This cover closes the gear room of a waterproof servo and fixes the servo to a car. Datum: centre of its joint face, z up, output toward +y.

- Locate on a spigot 17.6 x 37.6 mm, 1.4 high, and seal at the joint on a gasket 0.5 wide and 1.2 high, which stands round the spigot's foot in a groove 0.46 deep.
- Hold a 6 x 10 x 2.5 bearing at y = 10.5, z = 8.7 to 11.2, under 168 N.
- Seal the 5.99 mm shaft above it with a 6 x 1 O-ring, over a shim 8 dia x 0.2 that lies on the bearing's inner ring. Stay below z = 13.5 there, under the output arm.
- Hold the tops of two 2 mm gear pins at y = 0 and -8.87, in bushes of 3.55 mm, 2.4 long. The pins end at z = 11.4 and 11.15. Gears reach z = 8.3.
- Stop the output at 95° each way from mid travel, where its finger points to +y: the finger is 6.8 mm long and 1.5 wide with R0.2 corners, z = 6.4 to 8.3, and pushes with 168 N.
- Take four 1.7 mm screws from below at (±7.35, ±17.35), tips at z = 6.1.
- Mount at z = 3.7 on a 10 x 48.5 pattern, through grommets with a waist 4.5 dia x 2.5.
- Quantity: 20,000 a year.

Shaft load and mounting load both arrive here, so the bearing seat and the tabs belong in one stiff moulding of PA6-GF30. The mould parts at the underside of the tabs, and the walls taper away from that line.

The spigot needs play to enter, so narrow pads inside the walls take it up with 0.03 to 0.04 mm of press. The bearing seat is 9.92 mm, a press on the 10 mm ring, in a boss that hangs from the ceiling. Above it a 7.6 mm gland squeezes the O-ring by (1 - 0.805) / 1, just over 19%.

Two lugs 3 mm thick meet the flat of the finger over 1.55 x 1.5 mm, so 168 N makes 72 MPa.

Corner columns with blind pilot holes give the screws 4.7 mm of thread, tip included, and no path for water. The tabs are 2.5 mm thick, with 4.5 mm slots that narrow to a 3.1 mm mouth, so that a grommet pushed in from the end stays there. The roof slopes down toward the motor end, where the gears leave room.

The model, in CadQuery:

```python
"""Top cover. z = 0 is the underside of the servo: the joint face lies at z = 15.2, and all heights are 15.2 more than in the brief."""

import math
import cadquery as cq

CASE_W, CASE_L, CORNER_R = 20, 40, 1
DRAFT = 0.6
UPPER_SEAM = 15.2
ROOM_W, ROOM_L, ROOM_R = 17.7, 37.7, 0.9  # inside the walls at the joint face
SPIGOT_PLAY = 0.05
SPIGOT_W, SPIGOT_L = ROOM_W - 2 * SPIGOT_PLAY, ROOM_L - 2 * SPIGOT_PLAY
WALL = 1.2
CENTRING_W, CENTRING_PRESS, CENTRING_X, CENTRING_Y = 1.5, 0.02, 3, 13  # pads in the top cover that take up the spigot's play
LEAD_IN = 0.3  # at the mouths of seats and bores, and on what goes into them
REBATE_W = 0.72
REBATE_H = 0.46
SCREW_X = 7.35
SCREW_Y = 17.35
PILOT_D = 1.4
PILOT_TOP = 22.8
COLUMN_R = 1.8
CORNERS = [(i * SCREW_X, j * SCREW_Y) for i in (-1, 1) for j in (-1, 1)]
SHOULDER = [(-20, 25), (7.5, 26.5), (20, 24.5)]  # y, z of the arched shoulder
SHOULDER_R = 40
ROOF_BASE_Z, ROOF_BASE_W, ROOF_BASE_Y = 24, 18.4, (-19.4, 19.2)
ROOF_Z, ROOF_W, ROOF_Y = 27.8, 16.8, (-11.6, 17.2)
ROOF_EDGE_R, ROOF_FOOT_R = 0.5, 0.8
ROOF_CREST_Y, ROOF_FALL = 12, 1  # the roof falls by this angle from its crest to the motor end
PAD_W, PAD_FRONT_Y, PAD_R = 15.4, -2.3, 6.5
BOSS_D, BOSS_TOP = 10, 28.3
LABEL_W, LABEL_L, LABEL_R, LABEL_T, LABEL_Y = 15, 9, 0.8, 0.2, -7.3
TAB_Z, TAB_T, TAB_W, TAB_L, TAB_R = 18.9, 2.5, 19.5, 54.8, 2
SLOT_PITCH_X, SLOT_PITCH_Y, SLOT_D, SLOT_MOUTH = 10, 48.5, 4.5, 3.1  # standard-size servo mounting pattern
RIB_W, RIB_H, RIB_FLAT, RIB_L = 1.9, 0.8, 1.3, 3.4
CEILING_Z = 26.2
ATTIC = (22.8, 16, (-17, 17.8), CEILING_Z, 15, (-12, 16.5))  # height, width and ends of the room under the roof, at its foot and top


class Gear:
    def __init__(self, module, teeth, shift, addendum, backlash):
        self.module, self.teeth, self.shift = module, teeth, shift
        self.addendum, self.backlash = addendum, backlash  # short addenda keep a land on the tips; the backlash is taken off the teeth of each gear


FINE_PINION, FINE_WHEEL = Gear(0.3, 11, 0.4, 0.9, 0.03), Gear(0.3, 48, -0.4, 1, 0.03)  # stages 1 and 2
LAST_PINION, LAST_WHEEL = Gear(0.5, 11, 0.4, 0.9, 0.02), Gear(0.5, 31, -0.4, 1, 0.02)
MIDDLE_Y = 0
CENTRE_PLAY = 0.02  # the fine meshes stand a little apart, so that they stay free in a moulded deck
MOTOR_Y = MIDDLE_Y - FINE_PINION.module * (FINE_PINION.teeth + FINE_WHEEL.teeth) / 2 - CENTRE_PLAY
OUTPUT_Y = MIDDLE_Y + LAST_PINION.module * (LAST_PINION.teeth + LAST_WHEEL.teeth) / 2
END_PLAY, TOP_PLAY = 0.05, 0.15  # under each gear, and over each stack
WHEEL_1_Z = 16.3
PINION_1_L = 2.5
PINION_3_Z, PINION_3_L, WHEEL_3_T = WHEEL_1_Z + PINION_1_L + END_PLAY, 3.15, 1.5
GEARS_TOP = PINION_3_Z + PINION_3_L + WHEEL_3_T
PIN_D = 2
MIDDLE_PIN_L = 11.8
DRUM_PIN_L = 7.8
BUSH_SEAT_D = 3.5
BUSH_BOSS_D = 5.6
DECK_BUSH_L = 1.45
COVER_BUSH_L = 2.4
DECK_BUSH_Z, COVER_BUSH_Z = WHEEL_1_Z - END_PLAY - DECK_BUSH_L, GEARS_TOP + TOP_PLAY
COVER_BOSS_Z = COVER_BUSH_Z + 0.35  # the bushes stand proud, so that they alone meet the gears
BEARING_W = 2.5
UPPER_BEARING = (6, 10)
UPPER_BEARING_Z = 23.9
UPPER_SEAT_D = 9.92
FINGER_W = 1.5
STOP_ANGLE = 95
LUG_T = 3
LUG_Z = 22
SHIM_D = 8
SHIM_T = 0.2
SHIM_ROOM_D = 8.3
SHIM_ROOM_H = 0.3
GLAND_D = 7.6
GLAND_H = 1.15
LIP_D = 6.2
GLAND_Z = UPPER_BEARING_Z + BEARING_W + SHIM_T
RIM_TOP = 16.6
DRUM_PIN_Z = 18.55


def tip_d(gear):
    return gear.module * (gear.teeth + 2 * gear.addendum + 2 * gear.shift)


def rounded_rect(width, length, radius):
    return cq.Sketch().rect(width, length).vertices().fillet(radius)


def drafted_block(width, length, radius, z0, z1, draft=DRAFT):
    """A rounded block with these sizes at z0, which narrows by the draft on its way to z1."""
    lean = abs(z1 - z0) * math.tan(math.radians(draft))
    return (
        cq.Workplane()
        .placeSketch(
            rounded_rect(width, length, radius).moved(cq.Location((0, 0, z0))),
            rounded_rect(width - 2 * lean, length - 2 * lean, radius - lean).moved(cq.Location((0, 0, z1))),
        )
        .loft(ruled=True)
    )


def cones(radius0, radius1, z0, z1, places):
    """Upright cones with radius0 at z0 and radius1 at z1."""
    cone = cq.Solid.makeCone(radius0, radius1, abs(z1 - z0), cq.Vector(0, 0, z0), cq.Vector(0, 0, z1 - z0))
    return cq.Workplane().union(cq.Workplane().pushPoints(places).eachpoint(lambda loc: cone.moved(loc)))


def drafted_round(diameter, z0, z1, places, draft=DRAFT):
    """Bosses or core pins of this diameter at z0, which narrow by the draft on their way to z1."""
    lean = abs(z1 - z0) * math.tan(math.radians(draft))
    return cones(diameter / 2, diameter / 2 - lean, z0, z1, places)


def mouth(diameter, z, way, places, size=LEAD_IN):
    """The lead-ins of holes that open at z and run on upward (way 1) or downward (-1)."""
    return cones(diameter / 2 + size, diameter / 2, z, z + way * size, places)


def shoulder_prism(drop=0.0):
    """All that lies under the top cover's arched shoulder."""
    return (
        cq.Workplane("YZ")
        .polyline([(-CASE_L / 2, 0), (CASE_L / 2, 0)] + [(y, z - drop) for y, z in SHOULDER[::-1]])
        .close()
        .extrude(CASE_W, both=True)
        .edges(">Z")
        .fillet(SHOULDER_R)
    )


def frustum(z0, width0, ys0, z1, width1, ys1):
    return (
        cq.Workplane()
        .placeSketch(
            cq.Sketch().rect(width0, ys0[1] - ys0[0]).moved(cq.Location((0, sum(ys0) / 2, z0))),
            cq.Sketch().rect(width1, ys1[1] - ys1[0]).moved(cq.Location((0, sum(ys1) / 2, z1))),
        )
        .loft(ruled=True)
    )


ROOF_PLACE = cq.Location((0, ROOF_CREST_Y, ROOF_Z), (ROOF_FALL, 0, 0))
ROOF_PLANE = cq.Plane(ROOF_PLACE)
LABEL_PLANE = cq.Plane(ROOF_PLACE * cq.Location((0, LABEL_Y - ROOF_CREST_Y, -LABEL_T)))
PINS = [(0, MIDDLE_Y), (0, MOTOR_Y)]
OUTPUT = [(0, OUTPUT_Y)]


def corner_columns(z0, z1):
    """The four screw columns, each run into its corner; they narrow from z0 to z1."""
    columns = drafted_round(2 * COLUMN_R + 0.2, z0, z1, CORNERS, 0.5)
    block = drafted_block(2.4, 2.4, 0.3, z0, z1, 0.5)
    for x, y in CORNERS:
        columns = columns.union(block.translate((x + math.copysign(0.9, x), y + math.copysign(0.9, y), 0)))
    return columns


def cover_room():
    """The gear room of the top cover, less all that hangs from its ceiling."""
    bosses = corner_columns(CEILING_Z, RIM_TOP).cut(
        drafted_round(tip_d(LAST_WHEEL) + 0.5, RIM_TOP, CEILING_Z, OUTPUT)
    )
    lugs = (
        cq.Workplane(cq.Plane(cq.Location((0, OUTPUT_Y, LUG_Z), (0, 0, 90 - STOP_ANGLE))))
        .center(UPPER_BEARING[1] / 2 + 0.05, -FINGER_W / 2 - LUG_T)
        .box(CASE_W / 4, LUG_T, CEILING_Z - LUG_Z, centered=False)
        .mirror("YZ", union=True)
    )
    pads = (
        cq.Workplane(origin=(0, 0, UPPER_SEAM))
        .rarray(1, 2 * CENTRING_Y, 1, 2)
        .rect(CASE_W, CENTRING_W)
        .extrude(CEILING_Z - UPPER_SEAM)
        .rarray(2 * CENTRING_X, 1, 2, 1)
        .rect(CENTRING_W, CASE_L)
        .extrude(CEILING_Z - UPPER_SEAM)
        .cut(drafted_block(SPIGOT_W - CENTRING_PRESS, SPIGOT_L - CENTRING_PRESS, ROOM_R, UPPER_SEAM, CEILING_Z))
    )
    return (
        drafted_block(ROOM_W, ROOM_L, ROOM_R, UPPER_SEAM, CEILING_Z)
        .cut(pads)
        .intersect(shoulder_prism(WALL))
        .union(frustum(*ATTIC))
        .cut(bosses)
        .cut(lugs)
        .cut(drafted_round(UPPER_BEARING[1] + 2 * WALL, CEILING_Z, UPPER_BEARING_Z, OUTPUT))
        .cut(drafted_round(BUSH_BOSS_D, CEILING_Z, COVER_BOSS_Z, PINS))
    )


walls = (
    drafted_block(CASE_W, CASE_L, CORNER_R, TAB_Z, ROOF_Z, 1)
    .intersect(shoulder_prism())
    .edges()
    .filter(
        lambda e: e.BoundingBox().zmin > ROOF_BASE_Z
        and (abs(e.Center().x) > CASE_W / 2 - CORNER_R or abs(e.Center().y) > CASE_L / 2 - CORNER_R)
    )
    .fillet(0.3)
)
roof = (
    frustum(ROOF_BASE_Z, ROOF_BASE_W, ROOF_BASE_Y, ROOF_Z, ROOF_W, ROOF_Y)
    .cut(cq.Workplane(ROOF_PLANE).box(CASE_W, 2 * CASE_L, 5, centered=(True, True, False)))
    .edges()
    .filter(lambda e: e.BoundingBox().zmax > ROOF_BASE_Z + 1 and abs(e.Center().y - ROOF_CREST_Y) > 0.1)
    .fillet(ROOF_EDGE_R)
)
# the foot of the roof is all that lies over its base and under the top of the shoulder
roof_foot = cq.selectors.BoxSelector(
    (-ROOF_BASE_W / 2, ROOF_BASE_Y[0], ROOF_BASE_Z),
    (ROOF_BASE_W / 2, ROOF_BASE_Y[1], SHOULDER[1][1]),
    boundingbox=True,
)
cover = (
    walls.union(roof)
    .edges(roof_foot)
    .fillet(ROOF_FOOT_R)
    .union(drafted_block(CASE_W, CASE_L, CORNER_R, TAB_Z, UPPER_SEAM))
)

# level pad and shaft boss
pad = (
    cq.Workplane(origin=(0, PAD_FRONT_Y, ROOF_Z - 1))
    .box(PAD_W, ROOF_CREST_Y + 1 - PAD_FRONT_Y, 1, centered=(True, False, False))
    .edges("|Z and <Y")
    .fillet(PAD_R)
)
cover = (
    cover.union(pad)
    .union(drafted_round(BOSS_D, ROOF_Z, BOSS_TOP, OUTPUT, 10))
    .edges(">Z")
    .fillet(0.2)
)
label = (
    cq.Workplane(LABEL_PLANE)
    .placeSketch(rounded_rect(LABEL_W + 0.2, LABEL_L + 0.2, LABEL_R + 0.1))
    .extrude(2 * LABEL_T)
)
cover = cover.cut(label)

# mounting tabs with keyhole slots and a rib each
slots = (
    cq.Workplane(origin=(0, 0, TAB_Z))
    .rarray(SLOT_PITCH_X, SLOT_PITCH_Y, 2, 2)
    .circle(SLOT_D / 2)
    .extrude(TAB_T)
    .rarray(SLOT_PITCH_X, TAB_L, 2, 2)
    .rect(SLOT_MOUTH, TAB_L - SLOT_PITCH_Y)
    .extrude(TAB_T)
)
foot, top = TAB_Z + TAB_T, TAB_Z + TAB_T + RIB_H
ribs = (
    cq.Workplane("YZ")
    .polyline([
        (-CASE_L / 2 - RIB_L, foot),
        (CASE_L / 2 + RIB_L, foot),
        (CASE_L / 2 + RIB_FLAT, top),
        (-CASE_L / 2 - RIB_FLAT, top),
    ])
    .close()
    .extrude(RIB_W / 2, both=True)
)
cover = cover.union(drafted_block(TAB_W, TAB_L, TAB_R, TAB_Z, TAB_Z + TAB_T, 1)).cut(slots).union(ribs)

# gear room and gasket rebate
cover = cover.cut(cover_room()).cut(
    drafted_block(SPIGOT_W + 2 * REBATE_W, SPIGOT_L + 2 * REBATE_W, ROOM_R + 0.3, UPPER_SEAM, UPPER_SEAM + REBATE_H)
)

# pilot holes, seats of the bushes, the upper bearing and the shaft's ring
cover = (
    cover.cut(drafted_round(PILOT_D + 0.05, RIM_TOP, PILOT_TOP, CORNERS, 0.5))
    .cut(cq.Workplane(origin=(0, 0, COVER_BUSH_Z)).pushPoints(PINS).circle(BUSH_SEAT_D / 2).extrude(COVER_BUSH_L))
    .cut(mouth(BUSH_SEAT_D, COVER_BOSS_Z, 1, PINS))
)
for (x, y), pin_top in zip(PINS, (DECK_BUSH_Z + MIDDLE_PIN_L, DRUM_PIN_Z + DRUM_PIN_L)):
    cover = cover.cut(
        cq.Workplane(origin=(x, y, COVER_BUSH_Z)).circle(PIN_D / 2 + 0.1).extrude(pin_top + 0.1 - COVER_BUSH_Z)
    )
for diameter, height in (
    (UPPER_SEAT_D, BEARING_W),
    (SHIM_ROOM_D, BEARING_W + SHIM_ROOM_H),
    (GLAND_D, GLAND_Z + GLAND_H - UPPER_BEARING_Z),
    (LIP_D, BOSS_TOP - UPPER_BEARING_Z),
):
    cover = cover.cut(cq.Workplane(origin=(0, OUTPUT_Y, UPPER_BEARING_Z)).circle(diameter / 2).extrude(height))
cover = cover.cut(
    cones(UPPER_BEARING[1] / 2 + 0.1, UPPER_SEAT_D / 2, UPPER_BEARING_Z, UPPER_BEARING_Z + LEAD_IN, OUTPUT)
).cut(mouth(GLAND_D, UPPER_BEARING_Z + BEARING_W + SHIM_ROOM_H, 1, OUTPUT, (SHIM_D - GLAND_D) / 2))

result = cover
```
